A 500 g tracked toy robot stands tall and can topple forward or backward. This piece ties an idler's axle to the frame and carries a toe that catches the topple. The kit has two in front and two behind, 400,000 a year.

Datum: a hole at the outer end of the level row, 24.5 mm above the floor. Distances run inward from it.

- 8 and 32 mm: 4.8 mm pins to the frame rail. Each has a 5.8 mm collar that sinks 0.8 mm into the face toward the rail, and a 5.3 mm lip at its tip that snaps into a counterbore in the other face.
- 16 mm: the idler's 4.8 mm cross axle, which turns freely. The track's outer radius there is 24.5 mm.
- 48 mm: a cross axle 4.8 mm across with 1.8 mm webs, held against turning.
- Room: one 8 mm grid cell beside the rail. The idler's axle has a 5.8 mm collar that sinks 0.8 mm into the face away from the rail.
- The toe must touch the floor before the robot tilts 24°, yet clear a 10° ramp.
- Worst load: the whole robot on one toe.
- Its end should take a cross axle, for other models.

Two arms share the datum hole: seven holes along the level row, and two more 8 mm steps downward at 53.1°, the 3-4-5 angle that suits a square grid. The toe's last hole lies 9.6 mm further out and 12.8 mm lower. With its 3.7 mm end radius it clears the floor by 8 mm and touches at about 20° of tilt, so it passes a 10° ramp and still acts in time.

The section is 7.4 mm high and 7.8 mm thick, which fits the 8 mm cell. With 4.9 N on the toe and 17.6 mm to the nearest pin, the moment is 86 N mm. Across a hole the section modulus is about 47 mm³, so the stress stays below 2 MPa and ABS is enough.

The idler's axle runs in a plain pin hole. Only the two end holes are cross-shaped. All holes are parallel, so a two-plate mould makes it, with pockets between the holes to keep the walls even.

The part in CadQuery (millimetres):

```python
"""Toe beam. The origin is the datum hole, at mid-thickness; x runs outward and y down, toward the floor."""

import math
import cadquery as cq

GRID = 8.0
BEAM_W = 7.4
BEAM_T = 7.8
HOLE_D, SEAT_D, SEAT_H = 4.9, 5.9, 0.8  # pin hole and its counterbore; the standard's is 6.2 and leaves a thinner wall
LAND, FLARE = 5.4, 0.04  # the straight middle of a hole, which grips, and how much its ends widen for draft
CROSS_D, CROSS_WEB, CROSS_LAND = 4.78, 1.83, 2.0  # cross hole; only its land is straight, the rest is drafted and lets the axle slide
END_PLAY = 0.1  # what a piece falls short of its grid cell
DRAFT = 0.7
POCKET_W, POCKET_H, POCKET_RING = 5.2, 3.2, 7.1  # coring between the holes of a beam
TOE_ANGLE = math.degrees(math.atan2(4, 3))


def polar(radius, degrees):
    return radius * math.cos(math.radians(degrees)), radius * math.sin(math.radians(degrees))


def cross(across, web, z):
    r, b = across / 2, web / 2
    a = math.sqrt(r**2 - b**2)
    return (
        cq.Workplane("XY", origin=(0, 0, z))
        .moveTo(a, -b)
        .threePointArc((r, 0), (a, b))
        .lineTo(b, b)
        .lineTo(b, a)
        .threePointArc((0, r), (-b, a))
        .lineTo(-b, b)
        .lineTo(-a, b)
        .threePointArc((-r, 0), (-a, -b))
        .lineTo(-b, -b)
        .lineTo(-b, -a)
        .threePointArc((0, -r), (b, -a))
        .lineTo(b, -b)
        .close()
        .val()
    )


def cross_hole():
    """Along z, so far below and above the middle of its land."""
    end = GRID / 2 + END_PLAY
    sections = []
    for z in (-end, -CROSS_LAND / 2, CROSS_LAND / 2, end):
        wider = 2 * (abs(z) - CROSS_LAND / 2) * math.tan(math.radians(DRAFT))
        sections.append(cross(CROSS_D + wider, CROSS_WEB + wider, z))
    return cq.Solid.makeLoft(sections, True)


def pin_hole():
    """Along z through one grid cell, counterbored at both ends."""
    r, seat, end = HOLE_D / 2, BEAM_T / 2 - SEAT_H, GRID / 2 + END_PLAY
    half = [(r, LAND / 2), (r + FLARE / 2, seat), (SEAT_D / 2, seat), (SEAT_D / 2 + FLARE, end), (0, end)]
    profile = [(x, -z) for x, z in half[::-1]] + half
    return cq.Workplane("XZ").polyline(profile).close().revolve(360, (0, 0, 0), (0, 1, 0)).val()


def pocket_outline(depth):
    inset = depth * math.tan(math.radians(DRAFT))
    y, ring = POCKET_W / 2 - inset, POCKET_RING / 2 + inset
    x, waist = GRID / 2 - math.sqrt(ring**2 - y**2), GRID / 2 - ring
    return (
        cq.Workplane("XY", origin=(0, 0, BEAM_T / 2 - depth))
        .moveTo(-x, -y)
        .lineTo(x, -y)
        .threePointArc((waist, 0), (x, y))
        .lineTo(-x, y)
        .threePointArc((-waist, 0), (-x, -y))
        .close()
        .val()
    )


def coring(count, angle):
    """The waisted pockets between neighbouring holes."""
    pocket = cq.Solid.makeLoft([pocket_outline(POCKET_H), pocket_outline(0)], True)
    return (
        cq.Workplane("XY")
        .pushPoints([((k + 0.5) * GRID, 0) for k in range(count)])
        .eachpoint(lambda loc: pocket.moved(loc))
        .rotate((0, 0, 0), (0, 0, 1), angle)
    )


def holes(hole, spots):
    return cq.Workplane("XY").pushPoints(spots).eachpoint(lambda loc: hole.moved(loc))


# Holes on the grid: six pins and a cross axle along -x, then a pin and a cross axle up the toe
heel = (-6 * GRID, 0)
toe = polar(2 * GRID, TOE_ANGLE)
pins = [(-k * GRID, 0) for k in range(6)] + [polar(GRID, TOE_ANGLE)]

r = BEAM_W / 2
side = polar(r, TOE_ANGLE - 90)
tip = polar(r, TOE_ANGLE)

# Drafted from its middle plane
half = (
    cq.Workplane("XY")
    .moveTo(heel[0], -r)
    .lineTo(0, -r)
    .threePointArc(polar(r, TOE_ANGLE / 2 - 90), side)
    .lineTo(toe[0] + side[0], toe[1] + side[1])
    .threePointArc((toe[0] + tip[0], toe[1] + tip[1]), (toe[0] - side[0], toe[1] - side[1]))
    .lineTo(-r * math.tan(math.radians(TOE_ANGLE / 2)), r)
    .lineTo(heel[0], r)
    .threePointArc((heel[0] - r, 0), (heel[0], -r))
    .close()
    .extrude(BEAM_T / 2, taper=DRAFT)
    .cut(coring(6, 180))
    .cut(coring(2, TOE_ANGLE))
)

result = (
    half.mirror("XY", union=True)
    .cut(holes(pin_hole(), pins))
    .cut(holes(cross_hole(), [heel, toe]))
)
```
